Design the piece that carries one driven axis of a two-axis robot joint, with its servo and gears. Datum: joint centre, pivot along z, x toward the servo.

- Pivot bushes: 8 mm outside, 5 long, thrust faces at z 19 and −13.
- Layshaft bearings at x 25.6: 15 mm outside, flanges 17 × 1.2 outermost, inner ends at z 20.35 and −14.2.
- Servo: body 40 (along y) × 20, centred at x 45.6; lugs 18 wide, resting at z −11; M2.5 holes 48 × 10.
- Shell: 70 mm bore, seat at x 32, four M2.5 at radius 32.5, 25° above and below ±y. Behind the seat, 60 mm across is free.
- Stop cup: against x 27.5, M2 screws at y ±32.3; its bore passes over the arms, 58.4 mm wide from x 27.5 to 20 and narrowing to 54 mm at x 12.
- Potentiometer: against z −18, M2 at x 6.7, y ±5.4.

A centre piece swings ±48° between the bushes; leads pass through the middle. Peak torque of 9 N m on both axes at once loads the upper bush with 650 N. Dry inside; 80 a year.

Everything here depends on bores staying in line and at their centre distances, so I mill one piece from solid 7075-T6. The bush and bearing seats are cut through the solid in one set-up, and the arms are parted afterwards.

The arms are 4 mm thick, at z −18 to −14 and 20 to 24, and widen into a web at x 27.5. Bush seats are 7.98 mm for a press fit. Bearing seats are 15.02 mm, so the rings slide in and can be bonded without squeezing the balls.

The web has a 52 × 34 mm window for the layshaft and leads. Its rim pilots the shell at 69.94 mm, and the stop cup's screw heads are sunk below the shell's seat.

Two prongs reach back to x 56.5. They stand 40.1 mm apart, with slots 18.1 mm wide for the lugs. The servo is thus located within 0.05 mm a side, which sets its gear mesh without adjustment.

The part in build123d (millimetres):

```python
"""Fork frame."""

import math
from build123d import *

HULL_R = 40
NECK_BORE_R = 35
SEAT_X = 32
BOLT_R = 32.5
BOLT_ANGLES = (25, 155, 205, 335)
MODULE = 0.8
PINION_TEETH = 16
GEAR_TEETH = 40
SECTOR_TEETH = 48
LAY_X = MODULE * (PINION_TEETH + SECTOR_TEETH) / 2
SERVO_Y = -10
SERVO_X = LAY_X + math.sqrt((MODULE * (PINION_TEETH + GEAR_TEETH) / 2) ** 2 - SERVO_Y ** 2)
LEAD_IN = 0.4
LOW_ARM, HIGH_ARM, ARM_T, ARM_R, ARM_FLARE, ARM_FILLET = -18, 20, 4, 7, 9.5, 7.5
WEB_X, WEB_BACK, BACK_R, WINDOW_W, WINDOW_ROUND, PILOT_PLAY = 27.5, 35.2, 29.6, 52, 10, 0.03
PRONG_END, PRONG_W, PRONG_TOP, PRONG_LIP, SERVO_PLAY = 56.5, 7, -11, 1.5, 0.05
CUP_SCREW_R, CUP_SCREW_SEAT, CUP_SCREW_SEAT_D = 32.3, 29.8, 4.2
PIVOT = dict(bore=6, outside=8, width=5, flange=12, lip=1)  # steel-backed PTFE bush: 23 MPa at peak torque on both axes, of 60 that it bears rocking
LAY = dict(bore=6, ring=8.9, outside=15, width=5, flange=17, lip=1.2)  # F696
PIN_GRIP = 0.02
RING_PLAY = 0.02
POT_SCREW = (6.7, 5.4)
SERVO_L = 40
SERVO_LUG_W = 18
SERVO_HOLES = (10, 48)
PRONG_Y = SERVO_L / 2 + SERVO_PLAY
CLEAR = {2: 2.4, 2.5: 2.9, 4: 4.5}
UP = (Align.CENTER, Align.CENTER, Align.MIN)


def polar(r, angle):
    return r * math.cos(math.radians(angle)), r * math.sin(math.radians(angle))


def half_section(points, plane=Plane.XY):
    """A closed outline to revolve: (x, r) about X, or (r, z) on Plane.XZ about Z."""
    with BuildSketch(plane) as outline:
        with BuildLine():
            Polyline(*points, close=True)
        make_face()
    return outline.sketch


def countersink(d, z, way, at=(0, 0)):
    """The cone of a lead-in, d across at its mouth on the level z, which opens toward +z (1) or -z (-1)."""
    return Pos(*at, z) * Rot(90 + 90 * way, 0, 0) * Solid.make_cone(d / 2, 0, d / 2)


def bolt_places(r, angles):
    return [polar(r, a) for a in angles]


SERVO_SCREWS = [(SERVO_X + i * SERVO_HOLES[0] / 2, j * SERVO_HOLES[1] / 2) for i in (-1, 1) for j in (-1, 1)]
POT_SCREWS = [(POT_SCREW[0], j * POT_SCREW[1]) for j in (-1, 1)]
CUP_SCREWS = bolt_places(CUP_SCREW_R, (0, 180))

top, r, floor, lip = HIGH_ARM + ARM_T, NECK_BORE_R - PILOT_PLAY, LOW_ARM + ARM_T, PRONG_TOP + PRONG_LIP
lean = math.degrees(math.atan2(ARM_FLARE, WEB_X) - math.asin(ARM_R / math.hypot(WEB_X, ARM_FLARE)))
x, y = polar(ARM_R, 90 + lean)
slot, bush, ring = SERVO_LUG_W / 2 + SERVO_PLAY, PIVOT["outside"] - PIN_GRIP, LAY["outside"] + RING_PLAY
with BuildPart() as frame:
    with BuildSketch(Plane.XY.offset(LOW_ARM)) as plan:
        Polygon((x, -y), (WEB_X, -ARM_FLARE), (WEB_X, -HULL_R), (WEB_BACK, -HULL_R), (WEB_BACK, HULL_R), (WEB_X, HULL_R), (WEB_X, ARM_FLARE), (x, y), align=None)
        fillet([v for v in plan.vertices() if abs(abs(v.Y) - ARM_FLARE) < 0.01], ARM_FILLET)
        Circle(ARM_R)
    extrude(amount=top - LOW_ARM)
    with BuildSketch(Plane.YZ.offset(WEB_BACK)):  # the servo's case lies between two prongs, and its lugs between their lips: that sets the first mesh
        with Locations(*[(j * (PRONG_Y + PRONG_W / 2), (LOW_ARM + lip) / 2) for j in (-1, 1)]):
            Rectangle(PRONG_W, lip - LOW_ARM)
    extrude(amount=PRONG_END - WEB_BACK)
    with BuildSketch(Plane.XZ.shift_origin((SERVO_X, 0, 0))):
        Polygon((-slot, PRONG_TOP), (slot, PRONG_TOP), (slot, lip - LEAD_IN), (slot + LEAD_IN, lip), (-slot, lip), align=None)
    extrude(amount=HULL_R, both=True, mode=Mode.SUBTRACT)
    revolve(half_section([(-ARM_R - 1, 0), (-ARM_R - 1, r), (SEAT_X - LEAD_IN, r), (SEAT_X, r - LEAD_IN), (SEAT_X, BACK_R), (PRONG_END, BACK_R), (PRONG_END, 0)]),
            Axis.X, mode=Mode.INTERSECT)  # pilot and seat for the shell
    with BuildSketch(Plane.YZ.offset(WEB_X)):  # between the arms
        with Locations((0, (floor + HIGH_ARM) / 2)):
            Rectangle(2 * HULL_R, HIGH_ARM - floor)
    extrude(amount=-WEB_X - ARM_R, mode=Mode.SUBTRACT)
    with BuildSketch(Plane.YZ.offset(WEB_X)):  # window for layshaft and leads
        with Locations((0, (floor + HIGH_ARM) / 2)):
            RectangleRounded(WINDOW_W, HIGH_ARM - floor, WINDOW_ROUND)
    extrude(amount=PRONG_END, mode=Mode.SUBTRACT)
    with BuildSketch(Plane.YZ.offset(WEB_X)):  # M2.5 for the shell; the stop cup's screws lie sunk behind the shell's seat
        with Locations(*bolt_places(BOLT_R, BOLT_ANGLES)):
            Circle(2.5 / 2)
        with Locations(*CUP_SCREWS):
            Circle(CLEAR[2] / 2)
    extrude(amount=SEAT_X - WEB_X, mode=Mode.SUBTRACT)
    with Locations(*[Plane.YZ.offset(CUP_SCREW_SEAT).location * Pos(*p) for p in CUP_SCREWS]):
        Cylinder(CUP_SCREW_SEAT_D / 2, SEAT_X - CUP_SCREW_SEAT, align=UP, mode=Mode.SUBTRACT)
    with BuildSketch(Plane.XY.offset(LOW_ARM)):  # seats of bushes and bearings, in line through both arms
        Circle(bush / 2)
        with Locations((LAY_X, 0)):
            Circle(ring / 2)
    extrude(amount=top - LOW_ARM, mode=Mode.SUBTRACT)
    add([countersink(bush + 2 * LEAD_IN, HIGH_ARM, -1), countersink(bush + 2 * LEAD_IN, floor, 1),
         countersink(ring + 2 * LEAD_IN, top, 1, (LAY_X, 0)), countersink(ring + 2 * LEAD_IN, LOW_ARM, -1, (LAY_X, 0))], mode=Mode.SUBTRACT)
    with BuildSketch(Plane.XY.offset(LOW_ARM)):  # M2.5 for the servo, M2 for the potentiometer
        with Locations(*SERVO_SCREWS):
            Circle(2.5 / 2)
        with Locations(*POT_SCREWS):
            Circle(2 / 2)
    extrude(amount=PRONG_TOP - LOW_ARM, mode=Mode.SUBTRACT)

result = frame.part
```
